Design the hub that carries a magnetic code ring on the end of a motor shaft turning at 3,030 rpm; 1,500 a year. With the shaft's end as zero and rearward positive, the shaft is 28.98 mm across with two flats 27.5 mm apart, a picked shim of 0.5 mm nominal lies on its end, and a tube, 20 mm across at this end, comes out of its bore, turning 101 times slower. That tube is steadied by a 20 × 27 × 4 mm ball bearing at 1.3 to 5.3 mm, whose outer ring the hub must hold; the code ring, 27 mm bore, 44 mm outside and 1 mm thick, has its front face at 3.8. In front of −4 mm the brake leaves 40 mm of free diameter, and the hub must come off for service.

The code ring must run true to the shaft, so one turned piece of 6061 carries shaft bore, bearing seat and ring face.

The 29 mm bore slides over 3.4 mm of shaft with 0.02 mm of play. A lip 0.8 mm thick stops on the shim, so changing the shim moves the ring and sets its gap to the sensor. The lip's 24.4 mm hole clears the slow tube by 2.2 mm all round.

The bearing is pressed into a 26.99 mm seat 2.5 mm deep. The other 1.5 mm stands out and centres the code ring, which saves a separate collar. In front of the ring is a thin flange, 44 mm wide and 1.2 mm thick, for the adhesive.

One M2 set screw bears on a shaft flat, so the hub can't creep and still comes off. The boss is 34.5 mm across, which gives that screw, 3 mm long and sunk by 0.5 mm, 2.25 mm of thread, and ends 0.6 mm short of the brake.

CAD program (build123d, mm):

```python
"""Large motor ring hub. z points rearward, as in the brief, but the shaft's end lies at z = 115.8."""

import math
from collections import namedtuple
from build123d import *

LEAD_IN = 0.5
BEARING_PRESS = 0.01
PITCH = {2: 0.4, 2.5: 0.45, 3: 0.5, 4: 0.7, 5: 0.8, 6: 1, 8: 1.25, 12: 1}  # thread pitches; M12 is the fine one
SUNK = 0.2  # how far a countersunk head lies under a round face
WEAR_T = 0.4
SPIGOT_RELIEF = 0.3
BOARD_T = 1.6
STANDOFF_H = 8
SPRING_H = 1.5
SHAFT_SEAL_H = 4
CARRIER_H = 9
BRACKET_T = 1.5
CODE_RING_T = 1
HUB_LIP = 0.8
TAIL_BEARING_W = 4
TRACK_GAP = 1.4
SHIM_T = 0.5


class Size:
    """One size of robot joint. z runs rearward along the motor shaft from the joint's front end."""

    def __init__(self, **sizes):
        vars(self).update(sizes)
        self.neck_d = self.d - 1
        self.room_d = self.spigot_d + 1
        self.relief_d = self.spigot_d - 2 * SPIGOT_RELIEF
        self.wear_d = self.spigot_d + 2 * WEAR_T
        self.gear_end = self.gear_z + self.gear_len
        self.wave_z = self.gear_z + 3
        self.groove_z = self.wave_z - self.clip_t - 0.1
        self.groove_d = self.flats - 0.1
        self.inner_seal_z = self.gear_z - SHAFT_SEAL_H
        self.shaft_z = self.inner_seal_z + 1
        self.floor = self.gear_end + self.flange_t
        self.flange_z = self.floor + self.flange_t
        self.ledge = self.flange_z + self.flange_t + 1
        self.stator_z = self.floor + 2
        self.stack_z = self.stator_z + (self.stator_h - self.stack) / 2
        self.seal_back = self.floor - self.bearing_w - 1
        self.seal_z = self.seal_back - SHAFT_SEAL_H
        self.pilot_d = self.stator_d + 3
        self.brake_z = self.wall_z + self.bearing_w + 2 * SPRING_H
        self.brake_hub_z = self.brake_z + 1.8
        self.carrier_z = self.brake_z + self.brake_h
        self.tail_d = self.shaft_d - 1
        self.encoder_z = self.carrier_z + CARRIER_H
        self.track_z = self.encoder_z - TRACK_GAP
        self.shaft_end = self.track_z - TAIL_BEARING_W - HUB_LIP
        self.tail_z = self.shaft_end + SHIM_T + HUB_LIP
        self.tail_end = self.tail_z + TAIL_BEARING_W
        self.output_track_z = self.encoder_z + BOARD_T + TRACK_GAP
        self.drive_z = self.encoder_z + BOARD_T + STANDOFF_H
        self.bracket_z = self.drive_z + BOARD_T + STANDOFF_H + BRACKET_T
        self.cap_z = self.rear + self.ring_h
        self.bearing = self.shaft_d, self.bearing_d, self.bearing_w
        self.tail_bearing = self.tail_bore, self.tail_seat, TAIL_BEARING_W
        step = 360 // self.holes
        self.radial_angles = range(0, 360, step)
        self.spline_angles = [a + step / 2 for a in range(0, 360, step)]
        self.side = Location(Plane((self.branch, 0, self.cross), x_dir=(0, 0, 1), z_dir=(1, 0, 0)))


LARGE = Size(
    name="Large", d=117, cross=72, branch=66, blend=7, rear=136, ring_h=4, cap_h=15, cap_m=3, cap_r=53, lug_r=49.5, window=24,
    spigot_d=110, spigot_h=15, socket_d=102, throat_d=80, radial_z=9.2, holes=12, m=4, radial_l=12, pin_r=46, pin_l=10,
    gear_z=16, gear_len=37, gear_d=110, gear_r=51, spline_d=85, spline_r=38.5, spline_h=14, teeth_d=64, race_d=88, roller=4, hat_t=3, hat_d=92, wave_h=11,
    flange_t=5, carrier_d=91, hub_d=48, stator_d=85, shrink=0.09, stator_bore=53, stator_h=26, stack=18, rotor_bore=36, wall_z=88,
    motor_lead=210, brake_lead=150, lead_r=38.5, notch_r=44.5, notch_d=18, nose_d=26, inner_seal_d=34, clip_t=1.5, preload=160,
    shaft_d=30, bearing_d=42, bearing_w=7, shaft_seal_d=37, flats=27.5, tube_d=22, brake_d=80, brake_h=15, brake_bore=40, square=33, disc_d=62, post_r=35,
    track_d=44, track_room=60, tail_bore=20, tail_seat=27, drive_d=94, housing_l=25, carrier_l=20, spline_l=30, brake_l=25, rated=87, peak=157,
)
Bore = namedtuple("Bore", "place d depth kind sink")  # cut from the origin of place along its -z


def circle(r, z, angles, turn=Location()):
    """Places on a bolt circle."""
    return [Rot(0, 0, a) * Pos(r, 0, z) * turn for a in angles]


def radial(r, z, angles):
    """Places round a cylinder, their z pointing outward."""
    return circle(r, z, angles, Rot(0, 90, 0))


def bores(places, d, depth, kind="drill", sink=0):
    """Holes of one kind: drill, flat (a counterbore), tap or ream."""
    return [Bore(place, d, depth, kind, sink) for place in places]


def pilot(hole):
    """Diameter and depth of the drill that goes before a tap or reamer."""
    if hole.kind == "tap":
        return round(hole.d - PITCH[hole.d] + 0.001, 2 if hole.d < 3 else 1), hole.depth + 3 * PITCH[hole.d]
    return (round(hole.d) - 0.2, hole.depth + 1) if hole.kind == "ream" else (hole.d, hole.depth)


def chamfered(points):
    """An outline of (r, z) in which each corner (r, z, c) is broken by c."""
    outline = []
    for k, point in enumerate(points):
        if len(point) == 2:
            outline.append(point)
            continue
        for other in (points[k - 1], points[(k + 1) % len(points)]):
            share = point[2] / math.dist(point[:2], other[:2])
            outline.append(tuple(a + (b - a) * share for a, b in zip(point[:2], other)))
    return outline


def section(points):
    """A half section on the XZ plane."""
    return Face(Wire.make_polygon([(r, 0, z) for r, z in chamfered(points)]))


def drill(holes):
    """Cuts the holes into the part that is being built."""
    for kind in dict.fromkeys(hole[1:] for hole in holes):
        hole = Bore(None, *kind)
        (d, depth), r = pilot(hole), hole.d / 2
        mouth = [(0, SUNK), (hole.sink / 2 + SUNK, SUNK), (r, r - hole.sink / 2)] if hole.sink else [(0, 0), (r, 0)]
        run_out = [(d / 2, -hole.depth), (d / 2, -depth)] if d < hole.d else []
        point = 0 if hole.kind == "flat" else 0.3 * d
        cutter = Solid.revolve(section([*mouth, (r, -hole.depth), *run_out, (0, -depth - point)]), 360, Axis.Z)
        add([h.place * cutter for h in holes if h[1:] == kind], mode=Mode.SUBTRACT, clean=False)


def motor_ring_hub_profile(s):
    """Its lip stops on the shim on the shaft's end. The tail bearing stands out of it and centres the code ring."""
    bore, lip, seat, boss, r, z = s.tail_d / 2, s.tube_d / 2 + 1.2, (s.tail_seat - BEARING_PRESS) / 2, s.flats / 2 + 3.5, s.track_d / 2, s.track_z - CODE_RING_T
    return [(bore, s.carrier_z - 0.6, 0.3), (boss, s.carrier_z - 0.6, 0.3), (boss, z - 1.2), (r, z - 1.2, 0.2), (r, z), (seat, z, 0.3), (seat, s.tail_z), (lip, s.tail_z, LEAD_IN),
            (lip, s.tail_z - HUB_LIP), (bore, s.tail_z - HUB_LIP)]


def motor_ring_screw(s):
    """Bears on a flat of the shaft."""
    return radial(s.flats / 2 + 3, s.carrier_z + 1.3, [0])


def motor_ring_hub_holes(s):
    return bores([place * Pos(0, 0, 0.5) for place in motor_ring_screw(s)], 2, 4, "tap")


profile = motor_ring_hub_profile(LARGE)
holes = motor_ring_hub_holes(LARGE)

with BuildPart() as hub:
    revolve(section(profile))
    drill(holes)

result = hub.part
```
